Each of the rig's three arms pivots at its root on an 80 mm pin, held in a fork with 464 between its cheeks. Design the hub that is built into the arm and carries the pin's two bronze bushes. One design serves all three, so make it for 90 a year.

The bushes are 90 outside and 50 long, and each has a 5 mm flange that faces the fork. Leave 1 mm from flange to cheek. On two arms the side walls lie 190 to 212 from the middle; on the third, 120 to 145. The holes in these walls are 140.4 in diameter.

The lifting cylinder can load the joint with 785 kN, shared by both bushes. The pin feeds grease into the space between them. Heat from joining the hub to the arm will distort it slightly, and the bushes must still line up.

Fork gap less flanges and clearances gives the length: 464 − 2 × 6 = 452. I turn the hub from S355, which welds well to the arm's walls, with an outside diameter of 140 to fit their holes.

The bore is first turned 0.4 undersize right through. After welding, the bush seats are reamed in line to 90, 53 deep at each end, 3 more than the bush. Lead-ins of 1 mm start the bushes straight. The middle bore, wider than the pin, holds grease.

On the wide arms the bushes' centres, 201 from the middle, lie within the walls, so the load passes straight in. The narrow arm decides the wall thickness: 393 kN acts 56 outside its wall, or 22 kN m. On a 140 × 90 tube that is about 98 MPa.

The model, in CadQuery:

```python
"""Root boss."""

import cadquery as cq

ROOT_GAP = 464
LEAD_IN = 1
BUSH_FLANGE = 5
BUSHES = {40: (50, 40), 60: (72, 60), 80: (90, 50)}  # pin: seat, length
BOSSES = {40: 76, 60: 100, 80: 140}
BORE_STOCK = 0.4
SEAT_RUN_OUT = 3


d = 80
gap = ROOT_GAP

r, end, deep = BUSHES[d][0] / 2, gap / 2 - BUSH_FLANGE - 1, BUSHES[d][1] + SEAT_RUN_OUT
half = [(BOSSES[d] / 2, end), (r + LEAD_IN, end), (r, end - LEAD_IN), (r, end - deep), (r - BORE_STOCK / 2, end - deep)]

result = (
    cq.Workplane("XZ")
    .polyline(half + [(u, -z) for u, z in half[::-1]])
    .close()
    .revolve(360, (0, 0), (0, 1))
)
```
